- Fixed behind the left edge of a door opening in a breaker panel's front. It stops the shut door, walls off the wiring beside the breakers, and carries two bolt keepers.
- Datum: the opening's left edge at mid-height, on the frame's back. Inward is toward the doorway.
- Door: edge 2.5 mm inward; shut, its back is level with the frame's.
- Latches on the door: centres 351 mm above and below the middle. They come within 16.5 mm of the opening's edge as the door swings.
- Keepers: welded to the doorway side, placed by a jig from the latch centres. Each takes 100 N forward.
- Breaker plate: 42 mm behind; its edge is 2 mm inward.
- Similar barriers across top and bottom have their faces 876.3 mm from the middle.
- No 12 mm finger may pass, and hands work here.
- Yearly need: 3,000.

One bent sheet can do all three jobs. I choose 1.5 mm DC01, laser cut and folded on a press brake, with every inside bend at 2 mm.

A 32 mm flange is spot welded behind the frame. The sheet runs on inward, level with the frame's back, so the door lands on it flush. It then turns rearward, with its doorway face 15.2 mm from the opening's edge. That laps the door by 12.7 mm and leaves 1.3 mm to the swinging latches.

The wall ends 36.75 mm back, so the slit to the breaker plate is 5.25 mm, too small for the finger. There a 12.75 mm lip, measured over the wall, turns outward, away from the hand, and stiffens the wall's edge. The wall has no holes.

The length is 1,752 mm, which leaves 0.3 mm at each end for welding to the cross barriers. Two 5 mm holes in the flange, level with the latch centres, locate the keepers' welding jig.

The model, in OpenSCAD:

```openscad
// Latch rabbet.

$fn = 96;

DOOR_H = 1778;
GAP = 2.5;  // lets the door's edge swing past the frame's
BEND_R = 2;  // inside every bend
RABBET_T = 1.5;
RABBET_LAP = 32;
DOOR_LAP = 12.7;
JIG_D = 5;
SIDE_WALL = 36;
LIP = 12;
RABBET_FACE = GAP + DOOR_LAP - RABBET_T / 2;
CORNER_GAP = 0.3;  // closed by the corner welds
SIDE_L = DOOR_H - 2 * (DOOR_LAP + CORNER_GAP);
LATCH_PITCH = 702;
EPS = 0.01;

function spaced(count, pitch) = [for (k = [0 : count - 1]) (k - (count - 1) / 2) * pitch];

LATCH_ZS = spaced(2, LATCH_PITCH);

// Area within the sheet's outer skin, or within its inner skin when inset by RABBET_T.
module envelope(inset, end_x) {
    bend = BEND_R + RABBET_T / 2;
    hull() {
        for (y = [RABBET_T / 2 + bend, SIDE_WALL - bend])
            translate([bend - RABBET_FACE, y])
                circle(r = BEND_R + RABBET_T - inset);
        translate([0, inset])
            square([end_x, SIDE_WALL + RABBET_T / 2 - 2 * inset]);
    }
}

module latch_side_section() {
    difference() {
        envelope(0, RABBET_LAP);
        envelope(RABBET_T, RABBET_LAP + EPS);
        // the lip ends here
        translate([LIP - RABBET_FACE, SIDE_WALL / 2])
            square([RABBET_LAP + RABBET_FACE, SIDE_WALL]);
    }
}

difference() {
    linear_extrude(height = SIDE_L, center = true)
        latch_side_section();
    // holes that locate the keepers' welding jig
    for (z = LATCH_ZS)
        translate([RABBET_LAP / 2, -EPS, z])
            rotate([-90, 0, 0])
                cylinder(d = JIG_D, h = RABBET_T + 2 * EPS);
}
```
